Please design the left half of a toy robot's tracked base. The seam is x = 0, y runs astern, z up from the floor.

- Three axle journals at (y, z) = (-5, 47.1), (95, 33.8), (58, 89), tapering from 7.4 mm at the flange to 7.0 mm at x 61. Inner flanges at x 41.2, at the rear with a 22 mm drum from there to x 33.4; wheel hubs from x 61.3; belts from x 46.4 to 78.4.
- Column: x to 10, y ±5, from z 66. Its two foot flanges reach x 12.5, with a 2.1 mm gap from z 68.15.
- Gear module on the rear axle line: nose radius 11.4, outer face x 31.1, ears at (61, 43.4) and (51, 43.4), seated at x 20.9.
- Cell tray across the tail: 90 × 52 × 12.8, rear face y 125.1, centre z 43.5, rails 2.5 mm above and below it at y 119.1 to 121.1; its screw boss, 7.6 mm across, at z 73.8; below it a bridge for the lid's hook, x 14.1 to 25.9, down to z 15, from y 121.1 astern.
- Sliding tail of the gear frame: x to 12.1, y 7 to 30, down to z 77. The body above descends to z 115; leave finger room.
- Leads of track motors and cells: eight of 1.2 mm, side by side across the seam at y 76, four in each half, out to x 5.5. They leave upward.

The robot weighs 1 kg. Belts pull 3 N a strand. 50,000 a year.

The half has to hold axles, column, gear module and cells in line, so one moulding carries all their seats. It is injection moulded in ABS and pulled sideways, which puts every bore and boss along the pull. Walls are 1.6 mm.

The axle bearings run from the side wall out to x 61, inside the wheels. The belt's middle is at x 62.4, only 1.4 mm past the support, so the journals hardly bend. Bores are 7.65 mm at the inner wall.

A shelf about 2 mm thick enters the gap between the column's flanges and locks its foot in height. A half ring centres the module's nose on the rear axle, and two posts take its ears.

The deck lies at z 103, which leaves about 12 mm under the body. Five bosses along the seam take 2.6 mm screws from the right half, and a rebate receives that half's lip. The tail is cut out for the tray and its rails.

CAD program (FreeCAD, mm):

```python
"""Base left."""

import math
import FreeCAD as App
import Part
from FreeCAD import Vector

LEFT = Vector(1, 0, 0)
WALL = 1.8
DRAFT = 1.5  # outer faces
RIB_DRAFT = 0.6  # ribs, bosses and bores
PLAY = 0.25  # between mouldings that slide
SCREW_PILOT, BOSS_D, WELL_D = 2.1, 5.6, 5.8  # for 2.6 screws
LEAD_IN = 0.4  # chamfers on bores, sockets and shaft ends
LAP_H, LAP_PLAY = 1.2, 0.08  # the step by which two shells overlap at their seam
NEST_H, NEST_D = 2, 5.6  # a screw's boss enters a collar on the other half
FRONT_AXLE, REAR_AXLE, IDLER_AXLE = (-5, 47.1), (95, 33.8), (58, 89)
AXLE_D = 7.4
AXLE_FLANGE_X = 41.2
BEARING_END = 61
BASE_HALF, BASE_WALL, DECK_Z = 43, 1.6, 103
BASE_LOBES = ((-5, 50, 38), (119, 16, 6), (119, 71, 6), (58, 88, 11))  # y, z and radius
BASE_DECK = ((0, -25, 84), (0, -12, DECK_Z), (0, 44, DECK_Z), (0, 62, 93), (0, 62, 76), (0, -20, 76),
             (41, -22, 84), (41, -10, 102), (41, 43, 102), (41, 60, 92), (41, 60, 78), (41, -18, 78))
BASE_BAND = ((0, -24, 88), (0, -39, 78), (0, -47, 58), (0, -47, 40), (0, -10, 40), (0, -10, 84),
             (21, -23, 87), (21, -38, 77), (21, -46, 58), (21, -46, 41), (24, -20, 84), (24, -41, 58), (24, -41, 42))
BASE_APRON = ((0, -48, 47), (0, -47, 28), (0, -34, 13), (0, -10, 13), (0, -10, 49),
              (22, -47, 46), (22, -46, 28), (22, -33.5, 14), (28, -41, 46), (28, -40, 28), (28, -29, 15), (28, -11, 15), (28, -11, 47))
BASE_BUMP = ((-13, 95.5, 6.5), (-19, 86, 5))  # the rounded hump ahead of the column
BASE_BUMP_HALF = 20
NOSE_BOSS, NOSE_BOSS_D, NOSE_BOSS_HALF = (-42.5, 17.5), 8.4, 15
NOSE_COLLAR_D, NOSE_COLLAR_HALF = 9.8, 2.4
BASE_SCREWS = ((-22, 70), (44, 72), (100, 68), (20, 26))
LEAD_SLOT_Y, LEAD_SLOT_HALF = 76, 5.6  # the leads of tracks and cells leave by the seam
COLUMN_HALF = 10
COLUMN_Y = (-5, 5)
COLUMN_FOOT = 66
SHELF_Y, SHELF_Z = (-10, 9), (68.2, 70.2)  # the beam in the base that holds the column's foot
FRAME_X = (COLUMN_HALF + 0.3, COLUMN_HALF + 0.3 + WALL)  # the gear frame's cheeks
TAIL_Y = (7, 30)
CASE_HALF = 11.7
NOSE_R = 11.4
CASE_EARS = ((-34, 9.6), (-44, 9.6))
EAR_T = 1.5
DRUM_FLOOR = 3.6
TRACK_CLUTCH_X = AXLE_FLANGE_X + DRUM_FLOOR - BASE_WALL  # the datum of the slip clutch in the rear axle's drum
TRACK_MOTOR_X = TRACK_CLUTCH_X - FRAME_X[1] - CASE_HALF  # mid-plane of the track modules
TRAY_W = 52
TRAY_H = 12.8
LID_T = 1.6
TRAY_Y, TRAY_Z = 125.1, 43.5  # the tray stands across the tail of the base, where its cells balance a load in the hands
RAIL_H, RAIL_Z = 2.5, (4, 6)  # the tray's rails, in the base's side walls
LID_SCREW_X, LID_BOSS_D = TRAY_W / 2 + 4.3, 7.6
HOOK_Y, HOOK_W, HOOK_H = 20, 8, 3.2  # two tongues of the lid, under bridges on the tray
LID_SCREW_L = 10
WIRE_D = 1.2


def rect(u0, u1, v0, v1):
    return ((u0, v0), (u1, v0), (u1, v1), (u0, v1))


def shrunk(outline, by):
    """The outline with every side moved in."""
    points = [Vector(p[0], p[1], 0) for p in outline]
    sides = list(zip(points, points[1:] + points[:1]))
    turn = math.copysign(1, sum(a.cross(b).z for a, b in sides))
    inward = [Vector(a.y - b.y, b.x - a.x, 0).normalize() * turn for a, b in sides]
    moved = [p + (m + n) * (by / (1 + m.dot(n))) for p, m, n in zip(points, inward[-1:] + inward, inward)]
    return [(p.x, p.y) for p in moved]


def slope(length, draft):
    return abs(length) * math.tan(math.radians(draft))


def polygon(points):
    return Part.makePolygon(list(points) + [points[0]])


def prism(start, end, outline, draft):
    """An outline (y, z) carried from one x to another; draft narrows it toward the end."""
    foot = polygon([Vector(start, y, z) for y, z in outline])
    top = polygon([Vector(end, y, z) for y, z in shrunk(outline, slope(end - start, draft))])
    return Part.makeLoft([foot, top], True, True)


def peg(start, end, at, d, draft=0):
    """A round post or hole from one x to another; draft narrows it toward the end."""
    foot, way = Vector(start, *at), Vector(math.copysign(1, end - start), 0, 0)
    if draft:
        return Part.makeCone(d / 2, d / 2 - slope(end - start, draft), abs(end - start), foot, way)
    return Part.makeCylinder(d / 2, abs(end - start), foot, way)


def pilot(mouth, end, at, d=SCREW_PILOT):
    """The hole that a screw cuts its thread in."""
    return peg(mouth, end, at, d, RIB_DRAFT)


def lead_in(mouth, at, d, size=LEAD_IN):
    """The chamfer at the mouth of a bore that runs on along x."""
    return peg(mouth, mouth + size + 0.2, at, d + 2 * size, 45)


def rebate(body, wall):
    """The room for the other shell's lip."""
    seam = Part.Face(Part.Wire(Part.makeCircle(300, Vector(0, 0, 0), LEFT)))
    outline = seam.common(body(wall / 2 - LAP_PLAY))
    return [face.extrude(LEFT * (LAP_H + 0.15)) for face in outline.Faces]


def nest(at):
    """What stands on the seam's end of a screw's boss: the right half's collar takes the left half's spigot."""
    post = peg(0, NEST_H + 0.5, at, NEST_D)
    return post.makeChamfer(LEAD_IN, [e for e in post.Edges if e.CenterOfMass.x < 0.01])


def tangents(circles):
    """Directions from each circle's centre to the point where a belt leaves it, taken anticlockwise."""
    pairs = zip(circles, circles[1:] + circles[:1])
    return [math.atan2(b[1] - a[1], b[0] - a[0]) - math.acos((a[2] - b[2]) / math.dist(a[:2], b[:2])) for a, b in pairs]


def belt_line(at, circles, grow=0):
    """The taut line round circles (y, z, radius)."""
    ways, edges = tangents(circles), []

    def spot(circle, way):
        return Vector(at, circle[0] + (circle[2] + grow) * math.cos(way), circle[1] + (circle[2] + grow) * math.sin(way))

    for k, circle in enumerate(circles):
        come, go = ways[k - 1], ways[k]
        middle = come + (go - come) % math.tau / 2
        edges.append(Part.Arc(spot(circle, come), spot(circle, middle), spot(circle, go)).toShape())
        edges.append(Part.LineSegment(spot(circle, go), spot(circles[(k + 1) % len(circles)], go)).toShape())
    return Part.Wire(edges)


def lobed(circles, *rows):
    """A body round circles, lofted through rows of (offset, growth)."""
    return Part.makeLoft([belt_line(at, circles, grow) for at, grow in rows], True, True)


def hull_faces(points):
    """The faces of the convex hull of some points, each with its outward normal."""
    found = {}
    triples = [(a, b, c) for i, a in enumerate(points) for j, b in enumerate(points[:i]) for c in points[:j]]
    for a, b, c in triples:
        n = (b - a).cross(c - a)
        if n.Length < 1e-6:
            continue
        n.normalize()
        heights = [n.dot(p - a) for p in points]
        if max(heights) > 1e-6:
            if min(heights) < -1e-6:
                continue
            n = n * -1
        members = tuple(k for k, h in enumerate(heights) if abs(h) < 1e-6)
        if members in found:
            continue
        ring = [points[k] for k in members]
        centre = Vector(0, 0, 0)
        for p in ring:
            centre = centre + p * (1 / len(ring))
        u = (ring[0] - centre).normalize()
        v = n.cross(u)
        ring.sort(key=lambda p: math.atan2((p - centre).dot(v), (p - centre).dot(u)))
        found[members] = (Part.Face(polygon(ring)), n)
    return list(found.values())


def facet_planes(corners, pull):
    """The facets over a block's corners, each with draft along the pull; its back reaches into what it stands on."""
    normals, lean = [], math.radians(DRAFT)
    corners = [Vector(*c) for c in corners]

    def rank(item):
        centre = item[0].CenterOfMass
        return (-round(item[0].Area, 2), round(centre.y, 2), round(centre.z, 2))

    for face, n in sorted(hull_faces(corners), key=rank):
        if -0.6 < n.dot(pull) < math.sin(lean):
            n = (n - pull * n.dot(pull)).normalize() * math.cos(lean) + pull * math.sin(lean)
        if all(math.degrees(n.getAngle(m)) > 7 for m in normals):
            normals.append(n)
    return [(n, max(n.dot(c) for c in corners) + 2 * WALL * (n.dot(pull) <= -0.6)) for n in normals]


def facets(corners, pull, inset=0):
    """A faceted block: a blank with one cut for each facet, all moved in by inset."""
    block = Part.makeBox(800, 800, 800, Vector(-400, -400, -400))
    for normal, distance in facet_planes(corners, pull):
        block = block.cut(Part.makeCylinder(1000, 1000, normal * (distance - inset), normal))
    return block.Solids[0]


def base_body(inset=0):
    """The left half's outside, or with an inset its inside."""
    lobes = lobed(BASE_LOBES, (-4, slope(4, DRAFT) - inset), (BASE_HALF - 2 - inset * 0.4, -slope(BASE_HALF - 2, DRAFT) - inset), (BASE_HALF - inset, -3 - inset * 0.4))
    bump = lobed(BASE_BUMP, (-4, 0.1 - inset), (BASE_BUMP_HALF - 1.5 - inset * 0.4, -0.5 - inset), (BASE_BUMP_HALF - inset, -2 - inset * 0.4))
    blocks = [facets(block, LEFT, inset) for block in (BASE_DECK, BASE_BAND, BASE_APRON)]
    return lobes.fuse([bump] + blocks).removeSplitter()


def screw_well(floor, top, at):
    """The recess in a screw's boss: it takes the head in the right half, and only cores the boss in the left."""
    return peg(floor, top, at, WELL_D, -RIB_DRAFT)


def screw_tower(tip, top, at):
    """The boss round a screw's recess."""
    return peg(tip, top, at, WELL_D + 2.8, -RIB_DRAFT)


def tray_openings():
    """For the battery tray with its rails, its hooks and the boss of its screw.."""
    half, rail, rear = TRAY_W / 2 + 0.1, TRAY_W / 2 + RAIL_H + 0.1, TRAY_Y + LID_T + 1
    upper = ((rear, half), (TRAY_Y - RAIL_Z[0] + 0.1, half), (TRAY_Y - RAIL_Z[0] + 0.1, rail), (TRAY_Y - RAIL_Z[1] - 0.1, rail), (TRAY_Y - RAIL_Z[1] - 0.1, half), (TRAY_Y - TRAY_H - 0.1, half))
    outline = [(y, TRAY_Z + z) for y, z in upper] + [(y, TRAY_Z - z) for y, z in reversed(upper)]
    return [prism(BASE_HALF + 1, -2, outline, -RIB_DRAFT),
            prism(HOOK_Y + HOOK_W / 2 + 2.2, -2, rect(TRAY_Y - RAIL_Z[0], rear, TRAY_Z - half - HOOK_H - 0.4, TRAY_Z), -RIB_DRAFT),
            prism(LID_BOSS_D / 2 + 0.2, -2, rect(TRAY_Y - LID_SCREW_L - 0.4, rear, TRAY_Z, TRAY_Z + LID_SCREW_X + 8), -RIB_DRAFT)]


def base_openings():
    """For the column, the gear frame's tail, the leads and the battery tray."""
    return [prism(COLUMN_HALF + 0.1, -2, rect(COLUMN_Y[0] - 0.1, COLUMN_Y[1] + 0.1, COLUMN_FOOT, DECK_Z + 2), -RIB_DRAFT),
            prism(FRAME_X[1] + 0.4, -2, rect(TAIL_Y[0] - 0.3, TAIL_Y[1] + 0.4, DECK_Z - 6, DECK_Z + 2), -RIB_DRAFT),
            prism(LEAD_SLOT_HALF, -2, rect(LEAD_SLOT_Y - WIRE_D / 2, LEAD_SLOT_Y + WIRE_D / 2, 88, DECK_Z), -2), *tray_openings()]


def module_cradle():
    """Half a ring that centres a track module's round end on its axle.."""
    mouth, bore = TRACK_MOTOR_X + CASE_HALF - 4, NOSE_R + 0.1
    profile = ((bore + LEAD_IN, mouth), (bore + 1.3, mouth), (bore + 1.5, BASE_HALF - 1), (bore - 0.15, BASE_HALF - 1), (bore, mouth + LEAD_IN))
    y, z = REAR_AXLE
    face = Part.Face(polygon([Vector(x, y, z - r) for r, x in profile]))
    return face.revolve(Vector(0, y, z), LEFT, 180)


inner, axles = BASE_HALF - BASE_WALL, (FRONT_AXLE, REAR_AXLE, IDLER_AXLE)
y, z = NOSE_BOSS
ears = [(REAR_AXLE[0] + u, REAR_AXLE[1] + v) for u, v in CASE_EARS]

half = base_body()
half = half.fuse([lobed(((y, z, d / 2), (y + 6, z + 5, d / 2)), (-2, 0), (end, -slope(end + 2, 1)))
                  for d, end in ((NOSE_BOSS_D, NOSE_BOSS_HALF), (NOSE_COLLAR_D, NOSE_COLLAR_HALF))]).removeSplitter()
half = half.cut(base_body(BASE_WALL))
half = half.cut(Part.makeBox(20, 400, 400, Vector(-20, -200, -200)))
half = half.cut(rebate(base_body, BASE_WALL))
half = half.fuse([peg(inner + 0.5, BEARING_END, at, 12.6, 2.5) for at in axles]).removeSplitter()  # axle bearings
half = half.fuse([screw_tower(NEST_H + 0.2, inner + 0.5, at) for at in BASE_SCREWS]).removeSplitter()
half = half.fuse(prism(inner + 0.5, 0, rect(*SHELF_Y, SHELF_Z[0] - 0.3, SHELF_Z[1] + 0.3), RIB_DRAFT)).removeSplitter()
half = half.fuse([prism(inner + 0.5, 0, rect(v - 1.1, v + 1.1, SHELF_Z[0] - 6, SHELF_Z[1] + 5.5), RIB_DRAFT) for v in SHELF_Y]).removeSplitter()
half = half.fuse([peg(TRACK_MOTOR_X + EAR_T, inner + 0.5, at, BOSS_D - 0.4, -RIB_DRAFT) for at in ears]).removeSplitter()
half = half.fuse(module_cradle()).removeSplitter()
half = half.fuse([nest(at) for at in BASE_SCREWS]).removeSplitter()
half = half.cut([pilot(TRACK_MOTOR_X + EAR_T, inner - 5, at) for at in ears])
half = half.cut([peg(inner, BEARING_END + 1, at, AXLE_D + PLAY, RIB_DRAFT) for at in axles])
half = half.cut([lead_in(inner, at, AXLE_D + PLAY) for at in axles])
half = half.cut([screw_well(9, BASE_HALF + 1, at) for at in BASE_SCREWS])
half = half.cut([pilot(0, 7.5, at) for at in BASE_SCREWS] + [pilot(0, NOSE_BOSS_HALF - WALL, NOSE_BOSS)])
for opening in base_openings():
    half = half.cut(opening)

result = half.removeSplitter()
Part.show(result)
```
